This part holds a swivel castor in the chassis of a 45 kg indoor robot. The castor is 66 mm tall, with a 50 mm square top plate and four M5 holes on a 38 mm square, and it sweeps a circle of 40 mm radius about its swivel axis, which its wheel trails by 16 mm. The chassis is a 4 mm plate whose top lies only 32 mm above the floor; it is open for 43 mm on each side of that axis, and has M4 threads 64 mm to the left and right and 16 mm to the front and back of it. The floor pushes the castor up with as much as 240 N when the robot rocks. We need 200 a year.

The castor is taller than the chassis is high, so its plate has to sit 66 − 32 = 34 mm above the chassis. A hat-shaped bridge does that in one piece of 3 mm mild steel, laser-cut, bent four times and powder-coated.

The legs stand 92 mm apart inside, which leaves 6 mm beside the turning castor. The top is 54 mm deep and covers the castor's plate. The feet point outward, so their screws are reached from above.

The castor pushes the bridge up, off the chassis, so the four M4 screws pull with 60 N each on average. When the wheel trails to the front or back, it stands in line with two of them, and these pull with 120 N each, which is still little for an M4. Taken as a plain beam between those screws, the top bends by 120 N × 45 mm = 5.4 N m. At the castor's bolt holes 43 mm of width remain, or 64.5 mm³, which gives 84 MPa, or 105 with the castor's wheel turned to one side, against a yield of 235.

The part in CadQuery (millimetres):

```python
"""Castor bridge."""

import cadquery as cq

CHASSIS_Z = 28
CHASSIS_T = 4
CHASSIS_TOP = CHASSIS_Z + CHASSIS_T
CASTOR_H = 66
CASTOR_HOLES = 38
BRIDGE_T, BRIDGE_HALF, BRIDGE_HOLES = 3, 46, (128, 32)
CLEARANCE = {3: 3.4, 4: 4.5, 5: 5.5, 6: 6.6}


def hat(half, depth, height, t, foot):
    """A hat section whose top lies on z = height, with half between its middle and a leg."""
    top_end = half - t
    foot_start = half + 2 * t
    side = (
        cq.Workplane("XZ")
        .moveTo(0, height)
        .lineTo(top_end, height)
        .tangentArcPoint((half, height - t), relative=False)
        .lineTo(half, 2 * t)
        .tangentArcPoint((foot_start, 0), relative=False)
        .lineTo(foot_start + foot, 0)
        .lineTo(foot_start + foot, t)
        .lineTo(foot_start, t)
        .tangentArcPoint((half + t, 2 * t), relative=False)
        .lineTo(half + t, height - t)
        .tangentArcPoint((top_end, height + t), relative=False)
        .lineTo(0, height + t)
        .close()
        .extrude(depth / 2, both=True)
    )
    return side.mirror("YZ", union=True)


height = CASTOR_H - CHASSIS_TOP
bridge = (
    hat(BRIDGE_HALF, 54, height, BRIDGE_T, 21)
    .edges("|Z and (<X or >X)")
    .fillet(3)
    .faces(">Z")
    .workplane(origin=(0, 0, 0))
    .rarray(CASTOR_HOLES, CASTOR_HOLES, 2, 2)
    .hole(CLEARANCE[5])
    .faces(">Z")
    .workplane(origin=(0, 0, 0))
    .rarray(*BRIDGE_HOLES, 2, 2)
    .hole(CLEARANCE[4])
)

result = bridge
```
